We need a holder for the spindle of a turnstile rotor. It carries two 6205 bearings (25 × 52 × 15 mm) with centres 52 mm apart, and sits in a 64.3 mm hole in a 6 mm steel plate. Take the plate's rear face as datum. A lock wheel turns 10 mm behind it, and in front a 58 mm shaft flange runs 0.5 mm ahead of the front bearing, whose face is 59 mm forward. The finished spindle is pushed through the plate from the rear and fixed with M5 screws from the front. The front bearing sees up to about 3 kN sideways. Cabinets stand in unheated gateways. 500 a year.

Both bearing seats belong in one part, so that they line up whatever the plate does. I turn it from 6061-T6 aluminium, which cuts quickly and doesn't rust in a damp gateway.

The body is 64 mm in diameter and 67 mm long, with 6 mm of wall round the bearings. It passes the plate's hole, as does the 58 mm shaft flange. An 88 mm flange, 8 mm thick, stops against the rear face and stays 2 mm clear of the lock wheel. Four M5 threads on a 76 mm circle take the screws.

The rear seat is 51.99 mm, a press fit that locates the spindle. The front seat is 52.03 mm and 0.2 mm deeper than its bearing, so that one can float when aluminium and steel expand differently. Frost sets its clearance: the aluminium closes on the 52 mm bearing by 0.0006 mm per degree, so 0.01 mm at 20 °C would be gone at about 3 °C. With 0.03 mm the bearing floats down to about -30 °C. In heat the rear seat loses its 0.01 mm of grip at about 37 °C, and from there the two shoulders keep the spindle to within 0.2 mm. A 46 mm bore between them leaves a shoulder for each.

CAD program (CadQuery, mm):

```python
"""Housing."""

from math import copysign
import cadquery as cq

BEARING_D = 52
BEARING = 15
TIGHT = 0.01
LOOSE = 0.03  # lets the front bearing float in frost too
FLOAT = 0.2
HOUSING_D, HOUSING_BORE, HOUSING_FLANGE, HOUSING_Z = 64, 46, 88, (-59, 8)
HOUSING_SCREWS = (38, 45, 360, 4)  # radius, start angle, angle, count


def turned(*profile):
    """A solid of revolution about z through (diameter, z) points."""
    return (
        cq.Workplane("XZ")
        .polyline([(d / 2, z) for d, z in profile])
        .close()
        .revolve(360, (0, 0, 0), (0, 1, 0))
    )


def bearing_seat(d, face, depth):
    return [(BEARING_D + 1, face), (d, face + copysign(0.5, depth)), (d, face + depth), (HOUSING_BORE, face + depth)]


FRONT_SEAT = bearing_seat(BEARING_D + LOOSE, HOUSING_Z[0], BEARING + FLOAT)
REAR_SEAT = bearing_seat(BEARING_D - TIGHT, HOUSING_Z[1], -BEARING)

front, back = HOUSING_Z
housing = (
    turned(
        *FRONT_SEAT[::-1],
        (HOUSING_D - 2, front),
        (HOUSING_D, front + 1),
        (HOUSING_D, 0),
        (HOUSING_FLANGE, 0),
        (HOUSING_FLANGE, back),
        *REAR_SEAT,
    )
    .copyWorkplane(cq.Workplane("XY", origin=(0, 0, back)))
    .polarArray(*HOUSING_SCREWS)
    .hole(5)
)

result = housing
```
